- A removable lid over an inspection opening in the side of a machine's sheet housing.
- The opening is 185 × 80 mm with 6 mm corners; its centre is the datum.
- Two M6 threads are already in the housing, 127.5 mm to each side of the centre and 5 mm below it.
- The wall is flat and leans in by 6°, so rain and dust run down over the lid.
- A control panel begins 257 mm ahead of the centre, and the wall ends 95 mm below it.
- It carries no load beyond its own weight and a passing elbow. The mechanic takes it off with one key.
- 300 a year.

Nothing loads this lid, so it can be a flat plate. It has to overlap the opening, reach both screws and be safe to handle.

It is cut by laser from 2 mm S235, 340 × 110 mm with 4 mm corners, and needs no fold. Above and below it laps the opening by 15 mm. Most of the water running down the leaning wall passes over the plate, but the upper edge faces that water and nothing seals it, so some creeps behind and into the opening. Before the lid is made, it needs a strip of soft closed-cell foam, 10 × 3 mm, stuck to its back above the opening and down past both ends of it; the lower lap stays open as a drain. Lengthwise the screws decide: the plate runs 35 mm past the rear one and 50 mm past the front one, and still ends 80 mm short of the control panel.

Two 7 mm holes give the M6 screws half a millimetre of play each way. The cut edges are ground before painting, because hands take hold of them.

CAD program (build123d, mm):

```python
"""Side cover. X runs forward, Y up the wall and Z out of it; the opening's centre lies at X 62.5, Y 95."""

from build123d import *

SKIN = 2
COVER_SCREWS_X = (-65, 190)
SIDE_SCREW_UP = 90
CUT = Mode.SUBTRACT


def holes(d, *centres, mode=CUT):
    with Locations(*centres):
        Circle(d / 2, mode=mode)


def window(x0, x1, y0, y1, radius=0, mode=CUT):
    with Locations(((x0 + x1) / 2, (y0 + y1) / 2)):
        if radius:
            RectangleRounded(abs(x1 - x0), abs(y1 - y0), radius, mode=mode)
        else:
            Rectangle(abs(x1 - x0), abs(y1 - y0), mode=mode)


def panel(x0, x1, y0, y1, radius=0):
    window(x0, x1, y0, y1, radius, Mode.ADD)


with BuildPart() as cover:
    with BuildSketch():
        panel(-100, 240, 40, 150, 4)
        holes(7, *[(x, SIDE_SCREW_UP) for x in COVER_SCREWS_X])
    extrude(amount=SKIN)

result = cover.part
```
